Design the diagonal that stiffens the joint between a press's upright and its foot, fore and aft. It runs between two M12 bolts whose seats lie in one vertical plane: one on the foot, 28 mm above the floor and 120 mm from the upright's centre line, the other on the upright, 172 mm up and 23 mm out. The bolts' washers are 24 mm across.

Someone hauling on the pump handle, with heavy work on the press, can load a brace with about 3 kN, as push or pull depending on its side. It lives in damp garages. Each press has four, so 12,000 are needed a year.

Twelve thousand simple links a year suit a punch-and-crop tool fed with flat bar: holes and length come from one strip, with no laser time. I choose S235 flat, 30 x 3 mm, tumbled and powder-coated.

The bolts are 97 mm apart sideways and 144 mm in height, so the holes are 173.6 mm apart. Push is the case to check in a thin strip. With pinned ends, 30 x 3 mm buckles at about 4.6 kN, half as much again as the 3 kN. In pull, 16.5 x 3 mm remains beside a hole, which bears about 60 MPa.

The 30 mm width gives the 24 mm washers a full seat. The strip is 202 mm long, leaving 14 mm beyond each hole centre. Holes of 13.5 mm allow the frame to be squared up before the bolts are tightened. The piece is symmetrical, so it fits all four places.

The part in CadQuery (millimetres):

```python
"""Brace, lying flat along x. The origin is midway between its holes, on the underside."""

from math import hypot
import cadquery as cq

M12_HOLE = 13.5
FOOT_BOLT_Y, FOOT_BOLT_Z = 23, 28
BRACE_L, BRACE_W, BRACE_T, BRACE_FOOT_Y, BRACE_TOP_Z = 202, 30, 3, 120, 172
BRACE_SPAN = hypot(BRACE_FOOT_Y - FOOT_BOLT_Y, BRACE_TOP_Z - FOOT_BOLT_Z)

result = (
    cq.Workplane("XY")
    .rect(BRACE_L, BRACE_W)
    .pushPoints([(-BRACE_SPAN / 2, 0), (BRACE_SPAN / 2, 0)])
    .circle(M12_HOLE / 2)
    .extrude(BRACE_T)
)
```
